A motor drives a robot's 8 mm wheel axle through this gear, at up to 445 rpm and with 0.43 N m rated and 0.75 N m peak. Its partner has 46 teeth of module 1 and 20° pressure angle, at 41 mm centres, with the teeth lying 8 to 14 mm out from the face of the axle's ball bearing. The gear butts against that bearing, whose inner ring is 11.5 mm across and whose outer ring must stay free; the axle has a flat 0.5 mm deep and ends 14 mm from the bearing. The pair runs open to dust and grease, and 480 gears are made a year.

The centres fix the tooth count: 2 × 41 − 46 = 36 teeth, 38 mm over the tips. Peak torque puts 42 N on a tooth, about 18 MPa at the root for a 6 mm face, so 6061 aluminium is strong enough and saves weight. The blank is turned and reamed, then hobbed on its bore so that the teeth run true to the axle. The teeth are thinned for 0.2 mm of backlash in the pair, which leaves room for a hard coating and some grit.

A 17 mm hub, 8 mm long, brings the teeth out to their partner. Its end tapers to 11 mm over the last millimetre, so it touches only the bearing's inner ring. An M4 set screw in the hub, 4.5 mm from that end, bears on the axle's flat. The hub wall there is 4.5 mm thick, enough thread for a short screw that ends flush.

CAD program (CadQuery, mm):

```python
"""Wheel gear."""

import math
import cadquery as cq

AXLE_D = 8
COLLAR_D = 11
MODULE = 1
WHEEL_TEETH = 36
BACKLASH = 0.2
GEAR_W = 6
GEAR_HUB_D = 17
GEAR_HUB_H = 8
GEAR_HUB_CONE = 1
SET_SCREW_Z = 4.5
SET_SCREW_D = 4
LEAD_IN = 0.3


def polar(radius, angle):
    return radius * math.cos(math.radians(angle)), radius * math.sin(math.radians(angle))


def turned(*profile):
    """A solid of revolution about z from its (radius, z) outline."""
    return cq.Workplane("XZ").polyline(profile).close().revolve(360, (0, 0, 0), (0, 1, 0))


def gear_blank(teeth, bore):
    tip, hub, top = MODULE * (teeth + 2) / 2, GEAR_HUB_D / 2, GEAR_HUB_H + GEAR_W
    return turned((bore / 2 + LEAD_IN, 0), (COLLAR_D / 2, 0), (hub, GEAR_HUB_CONE), (hub, GEAR_HUB_H), (tip, GEAR_HUB_H), (tip, top), (bore / 2 + LEAD_IN, top),
                  (bore / 2, top - LEAD_IN), (bore / 2, LEAD_IN))


teeth = WHEEL_TEETH
bore = AXLE_D

pitch, pressure = MODULE * teeth / 2, math.radians(20)
base, root, tip = pitch * math.cos(pressure), pitch - 1.25 * MODULE, pitch + MODULE
involute = lambda angle: math.tan(angle) - angle
half = lambda r: math.degrees((math.pi * MODULE - BACKLASH) / (4 * pitch) + involute(pressure) - involute(math.acos(min(base / r, 1))))

flanks = [[polar(r, side * (180 / teeth - half(r))) for r in (root, pitch, tip + 0.1)] for side in (-1, 1)]
gap = (
    cq.Workplane("XY", origin=(0, 0, GEAR_HUB_H))
    .moveTo(*flanks[0][0])
    .threePointArc(flanks[0][1], flanks[0][2])
    .lineTo(*flanks[1][2])
    .threePointArc(flanks[1][1], flanks[1][0])
    .close()
    .extrude(GEAR_W)
    .val()
)
gaps = cq.Workplane("XY").polarArray(0, 180 / teeth, 360, teeth).eachpoint(lambda loc: gap.moved(loc))

set_screw = cq.Workplane("YZ", origin=(0, 0, SET_SCREW_Z)).circle(SET_SCREW_D / 2).extrude(GEAR_HUB_D)

result = gear_blank(teeth, bore).cut(gaps).cut(set_screw)
```
